Each drive wheel slides up and down on two hardened steel posts, 12 mm in diameter, and a coil spring round each post presses it down. Design the piece that keeps the spring off the post, seats its upper end and stops the wheel's upward travel.

Take the underside of the plate above as zero and measure downward. The post ends against that plate. The spring is 20 mm outside and 17.2 mm inside; its upper end belongs at 2 mm and its lower end at 34 mm, on a rubber ring of 28 mm diameter that rides on the wheel's slide. The ring is 5 mm thick with a bore of 12.4 mm, and lies over a 16 mm hole in the slide; the bush that runs on the post begins 3 mm down that hole. The slide must be stopped after rising 8 mm. The spring pushes with 22 N at rest and about 31 N at that stop. If the whole loaded robot comes down on one wheel, each post's stop takes 200 N. The air is dusty and nobody will grease it. 240 a year.

A flanged sleeve does the three jobs in one piece. It is acetal, which slides on steel and spring without grease, and it is turned, drilled and parted off in one chucking.

The spring's lower end rests at 34 mm and may rise 8, so the sleeve is 26 mm long and its lower end is the stop. The flange is 22 mm across and 2 mm thick, a full seat for the 20 mm spring. The spring itself holds the flange up against the plate, so nothing has to fasten it.

The bore is 12.4 mm, 0.2 clear of the post all round. The outside is 16 mm, 0.6 clear inside the coils. That leaves a wall of 1.8 mm. The lower end has a 0.5 mm chamfer so that the coils don't catch, and about 56 mm² of face remains.

That face can't land on the rubber itself. The sleeve's end is 15 mm across and the slide's hole is 16, so the end would meet only unsupported rubber and could push it up to 3 mm down the hole, onto the bush; the slide would then rise past its 8 mm. The designer of the rubber ring is therefore asked to thin the one above the slide from 5 to 2.5 mm and to lay a steel M12 washer, 13 x 24 x 2.5 mm, on top of it. The washer carries the load out to the solid rim round the hole, and the spring's seat and the stop keep their heights. Its bore is wider than the sleeve's, so 44 mm² of the sleeve's end bears on it: 200 N is 4.5 MPa, which acetal bears easily. The same rubber ring also lies below the slide and stops its fall; that one stays 5 mm thick.

The model, in build123d:

```python
"""Spring guide. The spring holds it against the middle plate; its lower end is the carrier's upper stop."""

from build123d import *

BASE_Z = 65
BASE_T = 5
POST_L = 112
FLOOR = BASE_Z + BASE_T
MIDDLE_Z = FLOOR + POST_L
CARRIER_H = 60
CARRIER_Z = 83
GUIDE_D = 12
TRAVEL = 8
BUFFER_T, WASHER_T = 2.5, 2.5  # the rubber ring above the carrier, and the steel washer on it that takes the stop's load
GUIDE_PLAY = 0.4
SPRING_GUIDE_D, SPRING_SEAT_D, SPRING_SEAT_T = 16, 22, 2
SPRING_Z = CARRIER_Z + CARRIER_H + BUFFER_T + WASHER_T
SPRING_GUIDE_L = MIDDLE_Z - SPRING_Z - TRAVEL


class Via(tuple):
    """A point that an arc passes through, between two corners of an outline."""


def outline(points, plane=Plane.XY):
    """A closed sketch through corners, with an arc wherever a Via stands between two."""
    ring = [*points, points[0]]
    with BuildSketch(plane) as sketch:
        with BuildLine():
            for k, (a, b) in enumerate(zip(ring, ring[1:])):
                if isinstance(b, Via):
                    ThreePointArc(a, tuple(b), ring[k + 2])
                elif not isinstance(a, Via):
                    Line(a, b)
        make_face()
    return sketch.sketch


def turned_part(profile):
    """A solid of revolution about z from (radius, z) corners."""
    with BuildPart() as part:
        revolve(outline(profile, Plane.XZ), Axis.Z)
    return part.part


SPRING_GUIDE_PROFILE = [
    (SPRING_GUIDE_D / 2 - 0.5, -SPRING_GUIDE_L), (SPRING_GUIDE_D / 2, 0.5 - SPRING_GUIDE_L), (SPRING_GUIDE_D / 2, -SPRING_SEAT_T), (SPRING_SEAT_D / 2, -SPRING_SEAT_T), (SPRING_SEAT_D / 2, 0),
]

r = (GUIDE_D + GUIDE_PLAY) / 2

result = turned_part([(r, -SPRING_GUIDE_L), *SPRING_GUIDE_PROFILE, (r, 0)])
```
